- The lever that the fingers squeeze on a pair of locking pliers; it drives the jaw and houses the release lever.
- Datum, pliers locked: centre of the jaw pin. x runs to the rear, y toward the fixed handle.
- At (0, 0): a 4.9 mm pin through a jaw 7.2 mm thick.
- At (26.0, 12.8): a 5.9 mm pin through a link 4 mm thick.
- At (48.0, 11.7): a 2.9 mm pin for the release lever, which is 4 mm wide there and 7 mm wide at the tail. Its underside rests on this handle at (109, 0.4), and its tip, at x = 127.5, must stand out at least 15 mm.
- The fixed handle lies at about y = 26 from x = 30 rearward.
- Loads: 5.0 kN along the line between the first two pins; 250 N from the hand at x = 87.
- Bare hands, damp, grinding dust.
- 200,000 a year, at low cost.

Three widths have to fit in one piece: the jaw, the link and a comfortable grip. A channel pressed from 2 mm 16MnCr5 strip does this cheaply at 200,000 a year.

The ears stand 7.35 mm apart over the jaw. Behind them the sides step in to 4.4 mm, so the link's pin is supported close to the link instead of bending across a wide gap. Toward the tail the channel flares again to 11.35 mm outside, with 4 mm corners for the hand. The blank lies tilted in the press so that the ears' step runs along the stroke, without an undercut.

At the jaw pin the hole is 5 mm, which leaves 2.7 mm of metal to the ear's edge. Bearing there is 5,000 / (2 × 2 × 5) = 250 MPa, and I case harden the handle against wear. The inside corners have a radius of one sheet thickness, which is tight for this steel, so the first pressings need a check for cracks.

The part in FreeCAD (millimetres):

```python
"""Moving handle. The origin is the moving jaw's pivot on the fixed handle; the brief's datum, the jaw pin, is at P2. The axes run the same way."""

import math

import FreeCAD as App
import Part
from FreeCAD import Vector

AXIS = 8  # Y of the adjusting screw in the fixed handle
P2 = (3, -26.5)  # moving handle on moving jaw
P3 = (29, -13.7)  # link on moving handle, 1 mm past the line from P2 to the middle of the link's rear end
LEVER_PIN = (51, -14.8)
RIVET, SMALL_RIVET = (6, 8, 1.6), (3, 5, 1)
EAR_RIVET = (5, *RIVET[1:])  # at P2: the same heads on a thinner shank, which leaves more metal in the narrow ears
HOLE, EAR_HOLE, SMALL_HOLE = RIVET[0], EAR_RIVET[0], SMALL_RIVET[0]
FIXED_JAW = 7.3
SHEET = 2
CHEEKS = FIXED_JAW + 0.05 + 2 * SHEET  # width over the ears and the grip, as wide as the fixed handle is at the jaws
LINK = 4
WAIST = LINK + 0.4 + 2 * SHEET
HANDLE_RADIUS, HANDLE_END = 4, (112.5, -27.5)
HANDLE_BACK = [(-8, -47, 0), (15, -28.8, 20), (50, -22.1, 60), (120, -28.9, 0)]
HANDLE_OUTLINE = [(10, -28.5, 2.5), (-1.5, -35, 5.4), (-4.3, -23.7, 5.4), (29, -7.1, 14), (48, -9.9, 60), (68, -15.4, 90), (109, -21.9, 7), (116, -28.5, 0), (116, -36, 0), (13.5, -36, 0)]
EAR_STEP, EAR_STEP_ANGLE = (11.5, -16), -65  # the line at which the ears are set out
HANDLE_PLAN = [(-40, CHEEKS, 0), (-3.5, CHEEKS, 4.5), (0, WAIST, 0.5), (43, WAIST, 60), (68, CHEEKS, 60), (110, CHEEKS, 0)]  # (distance from that line, width, radius)


def outline(corners):
    """A closed wire with rounded corners, given as (x, y, radius)."""
    points = [Vector(x, y, 0) for x, y, _ in corners]
    edges = []
    for i, (_, _, radius) in enumerate(corners):
        corner = points[i]
        before = (corner - points[i - 1]).normalize()
        after = (points[(i + 1) % len(points)] - corner).normalize()
        half_turn = before.getAngle(after) / 2
        start = corner - before * (radius * math.tan(half_turn))
        end = corner + after * (radius * math.tan(half_turn))
        if i:
            edges.append(Part.LineSegment(last, start).toShape())
        else:
            first = start
        if radius:
            middle = corner + (after - before).normalize() * (radius / math.cos(half_turn) - radius)
            edges.append(Part.Arc(start, middle, end).toShape())
        last = end
    edges.append(Part.LineSegment(last, first).toShape())
    return Part.Wire(edges)


def seen_along(point, angle):
    """The plan of a channel, seen along a line through that point."""
    a = math.radians(angle)
    x_dir = Vector(-math.sin(a), math.cos(a), 0)
    normal = Vector(math.cos(a), math.sin(a), 0)
    return App.Placement(Vector(*point, 0), App.Rotation(x_dir, Vector(0, 0, 1), normal, "ZXY"))


def prism(face, reach, plane=App.Placement()):
    """A face drawn in that plane, extruded by the reach to both sides of it."""
    solid = face.translated(Vector(0, 0, -reach)).extrude(Vector(0, 0, 2 * reach))
    solid.Placement = plane * solid.Placement
    return solid


def round_tail(end, width, angle):
    """What is left of a channel when its end is trimmed round, seen from the back."""
    length, half, radius = 1.5 * end[0], (width + 0.4) / 2, 0.4 * width
    corners = [(-length, -half, radius), (0, -half, radius), (0, half, radius), (-length, half, radius)]
    return prism(Part.Face(outline(corners)), end[0], seen_along(end, angle))


def moving_handle_body(wall):
    """The outside of the moving handle (wall 0), or the room in it: its side view, cut to its plan along the line of the ears' step."""
    reach = HANDLE_END[0]
    side = Part.Face(outline([*HANDLE_BACK, (HANDLE_BACK[-1][0], 3 * AXIS, 0), (HANDLE_BACK[0][0], 3 * AXIS, 0)]))
    plan = Part.Face(outline([(x, way * width / 2, r) for way in (1, -1) for x, width, r in HANDLE_PLAN[::way]]))
    if wall:
        side = side.makeOffset2D(-wall)
        plan = plan.makeOffset2D(-wall)
    body = prism(side, reach).common(prism(plan, reach, seen_along(EAR_STEP, EAR_STEP_ANGLE)))
    edges = []
    for face in body.Faces:
        u0, u1, v0, v1 = face.ParameterRange
        if face.normalAt((u0 + u1) / 2, (v0 + v1) / 2).y < -0.7:
            edges += [edge for edge in face.Edges if edge.BoundBox.XLength > 0.01]
    return body.makeFillet(HANDLE_RADIUS - wall, edges)


holes = [
    Part.makeCylinder(diameter / 2, 2 * CHEEKS, Vector(*point, -CHEEKS))
    for point, diameter in ((P2, EAR_HOLE), (P3, HOLE), (LEVER_PIN, SMALL_HOLE))
]

handle = (
    moving_handle_body(0)
    .cut(moving_handle_body(SHEET))
    .common(prism(Part.Face(outline(HANDLE_OUTLINE)), CHEEKS))
    .common(round_tail(HANDLE_END, CHEEKS, EAR_STEP_ANGLE))
    .cut(holes)
)

result = handle
Part.show(result)
```
